- Left half of a drone's fuselage skin, x −24 to −1,090. Datum: nose tip; x forward, y left, z above ground, mm.
- Outside lines (x / half width / widest z / back z / belly z): −40/33/308/351/272; −200/85/321/438/226; −480/123/345/505/188; −800/122/368/504/191; −1,000/113/377/488/211.
- Right half meets it at y 0. Hatch lies above (x, z) −150, 335; −300, 353; −600, 426; −752, 489.
- Wing root at y 230: chord 242, trailing edge x −432, z 232, 2° nose-up.
- Passing through: 50 camera view (x −595, y 0); 10 leg spacers (x −263, −287; y 15); 28 switch barrels (x −456, −545; z 337); 4 static port (x −650, z 385); 6 drains (x −640, −706; y 24); 14.5 grommet (x −732, y 56); 10 lock-screw collar (x −320, y 210).
- Tank bay, x −693 to −1,087, needs air.
- Frames inside carry the main loads. Petrol drips.
- 60 a year.

This is a large, thin, doubly curved skin, and the frames behind it take the heavy loads. At 60 a year, sheet formed over one tool and trimmed on a router suits it better than an injection mould.

I choose polycarbonate 1.2 mm thick, for toughness on rough ground. Petrol can crack it, so it is painted outside, and inside too round the tank.

The half shell leaves its tool sideways. Back and belly therefore slope by 1.5° from the centreline, and the wing's shoulder widens from its root into the body. That makes the shoulder part of the same forming.

Openings leave room for what passes: 11 mm round the leg spacers, 30 round the switch barrels, and 12 for the lock screw's collar. Three slots of 48 × 5 mm at x −775, z 262 let air into the tank bay.

The rims at the centreline and the rear joint are each trimmed 0.08 mm short, for the glue.

The model, in CadQuery:

```python
"""Left front shell. Half of the fuselage from the nose to behind the tank, with the front wing's shoulder."""

import math
import cadquery as cq

UPPER, LOWER = 1, -1
GLUE = 0.1  # bond line
SEAM = 0.08  # trimmed off each of two formed rims that are bonded edge to edge
DRAFT = math.tan(math.radians(1.5))
HULL_ROWS = [(0, 6, 305, 312, 298), (-5, 13, 305, 321, 291), (-14, 20, 306, 331, 285), (-40, 33, 308, 351, 272),
             (-100, 57, 313, 389, 252), (-200, 85, 321, 438, 226), (-340, 111, 333, 483, 202), (-480, 123, 345, 505, 188),
             (-620, 126, 356, 512, 184), (-800, 122, 368, 504, 191), (-1000, 113, 377, 488, 211), (-1150, 105, 382, 476, 228),
             (-1310, 97, 385, 462, 241), (-1500, 83, 385, 444, 248), (-1715, 62, 385, 424, 250), (-1760, 57, 385, 420, 250)]
BACK_SHAPE = [(1, 0), (0.84, 0.4), (0.72, 0.9), (0.6, 1), (0, 1)]
BELLY_SHAPE = [(1, 0), (0.94, 0.4), (0.88, 0.9), (0.7, 1), (0, 1)]
SHELL_WALL = 1.2
NOSE_JOINT = -24
TAIL_JOINT = -1090  # each side is two shells, to fit the router's table
OVERRUN = 16  # the formed shapes run on this far past their trim lines
FRONT_HULL = (NOSE_JOINT + OVERRUN / 2, TAIL_JOINT - OVERRUN)
HATCH_LINE = [(-812, 527), (-752, 489), (-680, 457), (-600, 426), (-450, 381), (-300, 353), (-150, 335), (-10, 327)]  # x, z
STATIC_AT = (-650, 385)
STATIC_D = 4
CAMERA_X = -595
CAMERA_D = 50
PANE_Z = 190
AIR_SLOT, AIR_SLOT_PITCH, AIR_INLET = (48, 5), 12, (-775, 262)  # length, width; x, z of the middle one of three
DRAIN_D = 6.2
BELLY_DRAINS = ((-640, 24), (-706, 24))
BREATHER_Y, BREATHER_BUSH = 56, (14.5, 1.7)  # where the tank's vent and overflow hose leaves the belly; its grommet's hole and groove
PLY = 3
RAIL_Z = 318
LEG_X = -275
LEG_TOP_Z = 207
LEG_SCREWS = (24, 30)  # pitch along and across
LEG_SPACER = (10, 21)

# In the wing's own frame x runs forward from the straight trailing edge, and z up from the flat underside.
TAIL_X = -432
UNDER_Z = 232
INCIDENCE = 2
ROOT_Y = 230
ROOT_CHORD = 242
SHOULDER_ROWS = ((238, -1, 0, 1, 1), (230, 0, 0, 1, 1), (190, 5, 2, 1.04, 1), (155, 11, 14, 1.22, 1), (125, 17, 52, 1.68, 1),
                 (100, 23, 124, 2.4, 1), (70, 29, 205, 2.85, 1), (20, 30, 240, 2.9, 1))  # y, growth ahead, growth behind, scale above, scale below
LOCK_X = 112  # of the tongue that locks the panel
FLAP, FLAP_HIGH, EDGE_HIGH = 48, 14, 1.2  # the trailing wedge behind the skins: its chord and two heights
NOSE_LINE, NOSE_RUN = 7, 30  # height of the leading edge, and where the underside turns up to it
SHOULDER_EDGE = 3  # radius of the shoulder's trailing edge
LOCK_INSET = 20
LOCK_HOLE = 12
LOCK_Z = 5.5
TANK_X = -884
TANK_VENT_X = 152
AVIONICS_X = -456
SWITCH, SWITCH_XS, SWITCH_Y, SWITCH_BARREL = (56, 30, 32), (AVIONICS_X, -545), 98, (28, 24)  # arming socket and ignition switch, flush in the left side
SWITCH_Z = RAIL_Z + PLY + SWITCH[2] / 2


def steps(start, end, count):
    return [start + (end - start) * k / (count - 1) for k in range(count)]


def between(rows, at):
    """The row at that station, on smooth curves through the given rows."""
    rows = sorted(rows)
    k = max(0, min(len(rows) - 2, sum(r[0] <= at for r in rows) - 1))

    def slope(i, n):
        a, b, c = rows[max(i - 1, 0)], rows[i], rows[min(i + 1, len(rows) - 1)]
        if a is b or b is c:
            return (c[n] - a[n]) / (c[0] - a[0])
        return ((b[n] - a[n]) / (b[0] - a[0]) * (c[0] - b[0]) + (c[n] - b[n]) / (c[0] - b[0]) * (b[0] - a[0])) / (c[0] - a[0])

    h = rows[k + 1][0] - rows[k][0]
    t = (at - rows[k][0]) / h
    return [(1 + 2 * t) * (1 - t) ** 2 * rows[k][n] + t * (1 - t) ** 2 * h * slope(k, n)
            + t * t * (3 - 2 * t) * rows[k + 1][n] + t * t * (t - 1) * h * slope(k + 1, n) for n in range(1, len(rows[0]))]


def bezier(points, t):
    n = len(points) - 1
    return [sum(math.comb(n, i) * t ** i * (1 - t) ** (n - i) * p[k] for i, p in enumerate(points)) for k in range(len(points[0]))]


def spline(points):
    return cq.Edge.makeSpline(points, parameters=steps(0, 1, len(points)))


def root_of(function, low, high):
    """Where the function changes its sign."""
    for _ in range(40):
        middle = (low + high) / 2
        low, high = (middle, high) if (function(middle) > 0) == (function(low) > 0) else (low, middle)
    return low


def inset_row(rows, x, inset):
    """The row at x, and how far each size is to be drawn in to leave a wall of that thickness."""
    row, ahead = between(rows, x), between(rows, x + 0.1)
    return row, [inset * math.hypot(1, (b - a) / 0.1) for a, b in zip(row, ahead)]


def hull_row(x, inset=0.0):
    (width, crease, back, belly), wall = inset_row(HULL_ROWS, x, inset)
    return width - wall[0], crease, back - wall[2], belly + wall[3]


def hull_quarter(row, level):
    """Control points (y, z) from the crease to the back or the belly, where the halves meet with draft."""
    width, crease, back, belly = row
    z, shape = (back, BACK_SHAPE) if level == UPPER else (belly, BELLY_SHAPE)
    return [(width * u, crease + (z - crease) * v - level * DRAFT * width * u * (v == 1)) for u, v in shape]


def hull_width(x, z):
    row = hull_row(x)
    quarter = hull_quarter(row, UPPER if z > row[1] else LOWER)
    return bezier(quarter, root_of(lambda t: bezier(quarter, t)[1] - z, 0, 1))[0]


def hull_height(x, y, level):
    quarter = hull_quarter(hull_row(x), level)
    return bezier(quarter, root_of(lambda t: bezier(quarter, t)[0] - abs(y) - 1e-6, 0, 1))[1]


def hull_section(row, x):
    """The left half of the section, closed along y = 0."""
    upper = [cq.Vector(x, y, z) for y, z in reversed(hull_quarter(row, UPPER))]
    lower = [cq.Vector(x, y, z) for y, z in hull_quarter(row, LOWER)]
    return cq.Wire.assembleEdges([cq.Edge.makeBezier(upper), cq.Edge.makeBezier(lower), cq.Edge.makeLine(lower[-1], upper[0])])


def hull_stations(start, end):
    """Closer together toward both ends."""
    return [start + (end - start) * (1 - math.cos(angle)) / 2 for angle in steps(0, math.pi, max(12, round(abs(start - end) / 24)))]


def hull(start, end, inset=0.0):
    """The fuselage's left half between two stations."""
    return cq.Solid.makeLoft([hull_section(hull_row(x, inset), x) for x in hull_stations(start, end)])


def side_frame(x, z):
    """On the fuselage's side, with z square to it."""
    y = hull_width(x, z)
    slope_x, slope_z = hull_width(x + 0.5, z) - hull_width(x - 0.5, z), hull_width(x, z + 0.5) - hull_width(x, z - 0.5)
    return cq.Plane(origin=(x, y, z), xDir=(1, slope_x, 0), normal=(-slope_x, 1, -slope_z))


def breather_frame():
    """On the belly, with z square to it."""
    x = TANK_X + TANK_VENT_X
    return side_frame(x, hull_height(x, BREATHER_Y, LOWER))


def front_mould(inset):
    """The left front shell's outside, or the tool inside it."""
    return cq.Workplane(obj=hull(*FRONT_HULL, inset)).union(cq.Workplane(obj=shoulder(inset)))


def wing_frame():
    return cq.Location((TAIL_X, 0, UNDER_Z), (0, -INCIDENCE, 0))


def foil_controls(chord, level):
    """Control points (x, z) from the leading edge: over the top to the trailing wedge, or round to the flat underside."""
    run, rise = chord - FLAP, (FLAP_HIGH - EDGE_HIGH) / FLAP
    if level == UPPER:
        return [(chord, NOSE_LINE), (chord, NOSE_LINE + 0.065 * chord), (chord - 0.27 * run, 0.24 * chord - NOSE_LINE),
                (FLAP + 0.3 * run, FLAP_HIGH + 0.3 * run * rise), (FLAP, FLAP_HIGH)]
    return [(chord, NOSE_LINE), (chord, 0.2 * NOSE_LINE), (chord - 0.45 * NOSE_RUN, 0), (chord - NOSE_RUN, 0)]


def foil_points(chord, level, count):
    """Points (x, z) of that curve."""
    controls = foil_controls(chord, level)
    return [bezier(controls, t) for t in steps(0, 1, count)]


def shoulder_points(y, level):
    """The wing's root section as it grows toward the fuselage: points from the leading to the trailing edge."""
    ahead, behind, above, below = between(SHOULDER_ROWS, y)
    chord, r = ROOT_CHORD, SHOULDER_EDGE
    if level == UPPER:
        base = foil_points(chord, UPPER, 11) + [((FLAP + r) / 2, (FLAP_HIGH + 2 * r) / 2 - 0.5), (r, 2 * r)]
    else:
        base = foil_points(chord, LOWER, 6) + [(r + (chord - NOSE_RUN - r) * share, 0) for share in (0.93, 0.82, 0.67, 0.5, 0.33, 0.16, 0)]
    points = []
    for x, z in base:
        share = (x - r) / (chord - r)
        line = r + level * r + (NOSE_LINE - r - level * r) * share
        points.append(cq.Vector(x + ahead * share - behind * (1 - share), y, line + (z - line) * (above if level == UPPER else below)))
    return points


def shoulder_section(y, inset=0.0):
    sides, inset = [], inset - DRAFT * (ROOT_Y - y)
    for level in (UPPER, LOWER):
        here, there = shoulder_points(y, level), shoulder_points(y + 0.1, level)
        curve, last, points = spline(here), len(here) - 1, []
        for k, (p, q) in enumerate(zip(here, there)):
            along = curve.tangentAt(k / last, mode="parameter") if k else cq.Vector(0, 0, level)
            inward = cq.Vector(-along.z, 0, along.x) * level if k < last else cq.Vector(0, 0, -level)
            points.append(p + inward * (inset * math.hypot(1, (q - p).dot(inward) / 0.1)))
        sides.append(points)
    top, bottom = sides[0][-1], sides[1][-1]
    sweep = math.hypot(1, (there[-1].x - here[-1].x) / 0.1)
    reach = cq.Vector(-4 / 3 * (SHOULDER_EDGE - inset) * sweep, 0, 0)
    return cq.Wire.assembleEdges([spline(sides[0]), cq.Edge.makeBezier([top, top + reach, bottom + reach, bottom]), spline(sides[1][::-1])])


def shoulder(inset=0.0):
    """The fairing from the left wing's root into the fuselage, in the aircraft's frame; it runs on past the root."""
    stations = steps(SHOULDER_ROWS[0][0], SHOULDER_ROWS[-1][0], 18)
    return cq.Solid.makeLoft([shoulder_section(y, inset).moved(wing_frame()) for y in stations])


trim = cq.Workplane(origin=(TAIL_JOINT + SEAM, SEAM, 0)).box(
    NOSE_JOINT - GLUE - TAIL_JOINT - SEAM, ROOT_Y - SEAM, 600, centered=False)

# All that lies above the shells' edge under the hatch
over_seam = (
    cq.Workplane("XZ")
    .spline(HATCH_LINE)
    .lineTo(HATCH_LINE[-1][0], 600)
    .lineTo(HATCH_LINE[0][0], 600)
    .close()
    .extrude(-300)
)

# Under the lock's tongue, down along its screw
lock_hole = cq.Solid.makeCylinder(
    LOCK_HOLE / 2, 20, cq.Vector(LOCK_X, ROOT_Y - LOCK_INSET, LOCK_Z), cq.Vector(0, 0, -1)).moved(wing_frame())

leg_holes = (
    cq.Workplane(origin=(LEG_X, 0, LEG_TOP_Z))
    .pushPoints([(x * LEG_SCREWS[0] / 2, LEG_SCREWS[1] / 2) for x in (1, -1)])
    .cylinder(30, LEG_SPACER[0] / 2 + 0.5)
)
camera_hole = cq.Workplane(origin=(CAMERA_X, 0, PANE_Z)).cylinder(30, CAMERA_D / 2)
static_hole = cq.Workplane(side_frame(*STATIC_AT)).cylinder(10, (STATIC_D + 0.2) / 2)

shell = (
    front_mould(0)
    .cut(front_mould(SHELL_WALL))
    .intersect(trim)
    .cut(over_seam)
    .cut(cq.Workplane(obj=lock_hole))
    .cut(leg_holes)
    .cut(camera_hole)
    .cut(static_hole)
)

# arming plug, ignition switch, air inlet and drains
switch_holes = (
    cq.Workplane("XZ", origin=(0, SWITCH_Y, SWITCH_Z))
    .pushPoints([(x, 0) for x in SWITCH_XS])
    .circle(SWITCH_BARREL[0] / 2 + 1)
    .extrude(SWITCH_Y - 140)
)
air_slots = (
    cq.Workplane("XZ", origin=(AIR_INLET[0], 0, AIR_INLET[1]))
    .rarray(1, AIR_SLOT_PITCH, 1, 3)
    .slot2D(*AIR_SLOT)
    .extrude(-300)
)
drains = cq.Workplane(origin=(0, 0, 170)).pushPoints(BELLY_DRAINS).circle(DRAIN_D / 2).extrude(60)
breather_hole = cq.Workplane(breather_frame()).cylinder(10, BREATHER_BUSH[0] / 2)

result = shell.cut(switch_holes).cut(air_slots).cut(drains).cut(breather_hole)
```
